A stop rod ends in a spherical eye that hangs on a pin in a fork, and something has to keep the eye in the middle.

Take the middle of the fork as datum. Its inner faces lie 22 mm to either side. The eye's ball is 21 mm wide, with a flat face about 18 mm across at each end, and the pin through it measures 15.94 mm. The eye's outer ring is 42 mm in diameter but only about 15 mm wide. The pin carries the rod's 8.4 kN straight into the fork, so this part sees only light side forces. The eye rocks slowly as the arm lifts. There is oil mist about. Each arm takes one on either side of the ball: 40 a year.

The length follows from the gap: 22 − 10.5 = 11.5 mm on each side. Rings of just that length would leave no play at all: 2 × 11.5 + 21 = 44 mm, the fork's full width. The fork is welded and can come out a few tenths narrow, and then such rings wouldn't go in without force. So each pair is faced to its own fork: part the rings off at 12.5 mm, measure each fork after welding and painting, since the paint on its two inner faces can take up over 0.1 mm, take off the ball's 21 mm, and face each ring to half of the rest less 0.05 mm. In a true fork that makes 11.45 mm, the length in the model below, and the play leaves room for the plating.

A plain ring is enough. It is turned from free-cutting steel bar, drilled, parted off and faced to length, since only the length has to be accurate. Zinc plating keeps rust off.

The bore is 16.5 mm. It slips over the pin with 0.56 mm of play, yet still bears on the ball's 18 mm flat. A much looser bore would miss that flat. The outside is 24 mm, which gives a 3.75 mm wall and a broad face against the fork. It can't rub on the eye's outer ring, which is narrower than the ball. Edges are broken by 0.3 mm, so that no burr holds the ring off its seat.

The part in FreeCAD (millimetres):

```python
"""Rod spacer. z = 0 is the end on the ball, 10.5 from the middle of the fork; z runs outward, toward the fork's inner face."""

import FreeCAD as App
import Part
from FreeCAD import Vector

CLEAR = {4: 4.5, 5: 5.5, 6: 6.6, 8: 9, 10: 11, 12: 13.5, 16: 16.5, 20: 22}
CHEEK_Y = 90
ROD_Y = -68
ROD_EYE_WIDE = 21
FORK_PLAY = 0.05  # for each ring
outside = 24
bore = CLEAR[16]
long = CHEEK_Y + ROD_Y - ROD_EYE_WIDE / 2 - FORK_PLAY  # in a true fork; part off at 12.5 and face to the measured one
edge = 0.3

piece = Part.makeCylinder(outside / 2, long)
piece = piece.cut(Part.makeCylinder(bore / 2, long + 2, Vector(0, 0, -1)))
if edge:
    piece = piece.makeChamfer(edge, [e for e in piece.Edges if isinstance(e.Curve, Part.Circle)])

result = piece
Part.show(result)
```
